An 80 mm face mill needs the piece that carries its toothed head in a Morse taper 3 spindle (23.825 mm at the gauge plane, 1 in 19.922, tail end 81 mm above it), held by an M12 drawbar needing 24 mm of thread depth. The head has a 27 H7 bore and seats 28 mm below the gauge plane; from that seat, an M12 × 30 bolt's tip lies 3.5 mm below and its washer 23.5 mm below, while two opposed keys, 11.98 mm wide, 8 mm thick and 21.7 mm long with a round upper end, stand 5.5 mm below, their outer faces 23.2 mm from the axis, each held by an M4 screw 8 mm above the seat and entering 5 mm. It takes 40 N m and 1 kN sideways, 75 mm below the gauge plane, and daily refitting in coolant; 3,000 a year.

Daily refitting wears the taper, while the threads must stay tough. I choose 42CrMo4 with an induction-hardened skin, about 1 mm deep; the M12 threads lie 4 mm or more beneath the ground faces.

The arbor is turned from both ends, its key pockets are milled, and taper, flange and pilot are ground after hardening. The 60 degree mouths of both threaded holes serve as grinding centres. Undercuts 0.4 mm deep on both sides of the flange let the wheel run out.

The 47 mm flange gives each key about 7 mm of flank depth. Its pockets are 12 mm wide, with round ends that an end mill leaves. The pilot is 20 mm long and stops 3.5 mm short of the washer, so the bolt clamps the head and not the pilot.

Both M12 holes are tapped three pitches beyond their full thread, keeping the screws out of the tap's lead. The bolt hole ends about 1.1 mm clear of the key-screw holes.

CAD program (FreeCAD, mm):

```python
"""Arbor, upside down from its place in the spindle: the tail end is at z = 0, the gauge plane at z = 81, and the head's side is up."""

from math import radians, tan
import FreeCAD as App
import Part
from FreeCAD import Vector

EDGE = 0.5  # usual chamfer and root radius
DRILL_POINT = 140
M4, M4_CORE, M4_PITCH = 4, 3.4, 0.7
M12, M12_CORE, M12_PITCH = 12, 10.2, 1.75
TAP_LEAD = 3  # pitches of part-cut thread beyond the full thread
GAUGE_D, GAUGE_Z, TAPER, TAPER_END = 23.825, 81, 1 / 19.922, 86
TAIL_D, TAIL_L, TAIL_R = 18.5, 8, 1
DRAWBAR_THREAD, DRAWBAR_DRILL = 25 + TAP_LEAD * M12_PITCH, 34
CENTRE_D, CENTRE_ANGLE = 14, 60  # the mouths at both ends are the grinding centres
UNDERCUT, UNDERCUT_L, UNDERCUT_R = 0.4, 3, 0.8  # wheel run-outs on both sides of the flange
FLANGE_D, FLANGE_Z, FLANGE_L, FLANGE_R = 47, 89.5, 19.5, 1
FACE_Z = FLANGE_Z + FLANGE_L
BORE_D, PILOT_PLAY, PILOT_L, LEAD_IN = 27, 0.01, 20, 1
PILOT_D = BORE_D - PILOT_PLAY
ARBOR_L = FACE_Z + PILOT_L
BOLT_THREAD = 18 + TAP_LEAD * M12_PITCH
BOLT_DRILL = 26
KEYWAY_W = 12
KEYWAY_L = 16.5
KEY_FACE, KEY_SCREW_DROP = 23.2, 8  # from the axis, and below the flange's face
KEY_T = 8
KEY_RISE = 5.5
KEYWAY_ROUND = KEY_SCREW_DROP - KEYWAY_L + KEYWAY_W / 2  # centre of the round end, from the screw
KEY_TOP = KEY_SCREW_DROP + KEY_RISE
KEY_THREAD = 5.8 + TAP_LEAD * M4_PITCH
KEY_DRILL = 9
SCREW_MOUTH = 4.6


def taper_r(z):
    return (GAUGE_D + (z - GAUGE_Z) * TAPER) / 2


SHANK = [
    (TAIL_D / 2, 0, TAIL_R), (TAIL_D / 2, TAIL_L - EDGE), (taper_r(TAIL_L), TAIL_L), (taper_r(TAPER_END), TAPER_END),
    (taper_r(TAPER_END) - UNDERCUT, TAPER_END + LEAD_IN), (taper_r(TAPER_END) - UNDERCUT, FLANGE_Z, UNDERCUT_R),
    (FLANGE_D / 2, FLANGE_Z, FLANGE_R)]
NOSE = [
    (FLANGE_D / 2, FACE_Z - EDGE), (FLANGE_D / 2 - EDGE, FACE_Z), (PILOT_D / 2 - UNDERCUT, FACE_Z, UNDERCUT_R),
    (PILOT_D / 2 - UNDERCUT, FACE_Z + UNDERCUT_L - LEAD_IN), (PILOT_D / 2, FACE_Z + UNDERCUT_L),
    (PILOT_D / 2, ARBOR_L - LEAD_IN), (PILOT_D / 2 - LEAD_IN, ARBOR_L)]
KEY_FLOOR, KEY_SCREW_Z = KEY_FACE - KEY_T, FACE_Z - KEY_SCREW_DROP

ORIGIN = Vector(0, 0, 0)
X_AXIS, Y_AXIS, Z_AXIS = Vector(1, 0, 0), Vector(0, 1, 0), Vector(0, 0, 1)


def cone_h(d, angle=DRILL_POINT):
    """Height of a drill's point or a countersink."""
    return d / 2 / tan(radians(angle / 2))


def turned(*rows):
    """An outline with its corners rounded, revolved about z."""
    points = [Vector(row[0], 0, row[1]) for row in rows]
    solid = Part.Face(Part.makePolygon(points + points[:1])).revolve(ORIGIN, Z_AXIS, 360)
    for r, z, *corner in rows:
        if corner:
            circles = [e for e in solid.Edges
                       if len(e.Vertexes) == 1 and e.Vertexes[0].Point.distanceToPoint(Vector(r, 0, z)) < 1e-5]
            solid = solid.makeFillet(corner[0], circles)
    return solid


def blind_thread(d, depth, core, drilled, mouth, angle):
    """The room of a countersunk, blind tapped hole, from z = 0 down."""
    return turned((0, 0), (0, -drilled - cone_h(core)), (core / 2, -drilled), (core / 2, -depth), (d / 2, -depth),
                  (d / 2, -cone_h(mouth - d, angle)), (mouth / 2, 0))


def key_outline(width, round_at):
    """Round at the lower end and square at the upper, about the key's screw."""
    top, centre = KEY_SCREW_Z + KEY_TOP, KEY_SCREW_Z + round_at
    left, right = Vector(KEY_FLOOR, -width / 2, centre), Vector(KEY_FLOOR, width / 2, centre)
    sides = Part.makePolygon([
        left, Vector(KEY_FLOOR, -width / 2, top), Vector(KEY_FLOOR, width / 2, top), right])
    end = Part.Arc(right, Vector(KEY_FLOOR, 0, centre - width / 2), left).toShape()
    return Part.Face(Part.Wire(sides.Edges + [end]))


drawbar_hole = blind_thread(M12, DRAWBAR_THREAD, M12_CORE, DRAWBAR_DRILL, CENTRE_D, CENTRE_ANGLE)
bolt_hole = blind_thread(M12, BOLT_THREAD, M12_CORE, BOLT_DRILL, CENTRE_D, CENTRE_ANGLE)
keyway = key_outline(KEYWAY_W, KEYWAY_ROUND).extrude(Vector(FLANGE_D / 2, 0, 0))
key_hole = (
    blind_thread(M4, KEY_THREAD, M4_CORE, KEY_DRILL, SCREW_MOUTH, 90)
    .rotated(ORIGIN, Y_AXIS, 90)
    .translated(Vector(KEY_FLOOR, 0, KEY_SCREW_Z))
)

arbor = (
    turned((0, 0), *SHANK, *NOSE, (0, ARBOR_L))
    .cut(drawbar_hole.rotated(ORIGIN, X_AXIS, 180))  # for the drawbar
    .cut(bolt_hole.translated(Vector(0, 0, ARBOR_L)))  # for the centre bolt
    .cut(keyway)
    .cut(keyway.rotated(ORIGIN, Z_AXIS, 180))
)
# the floors' edges, but for the open ends at the flange's face
floors = [f for f in arbor.Faces if abs(abs(f.CenterOfMass.x) - KEY_FLOOR) < 1e-4]
arbor = arbor.makeFillet(EDGE, [e for f in floors for e in f.Edges if e.CenterOfMass.z < FACE_Z - EDGE])
arbor = arbor.cut(key_hole).cut(key_hole.rotated(ORIGIN, Z_AXIS, 180))

result = arbor
Part.show(result)
```
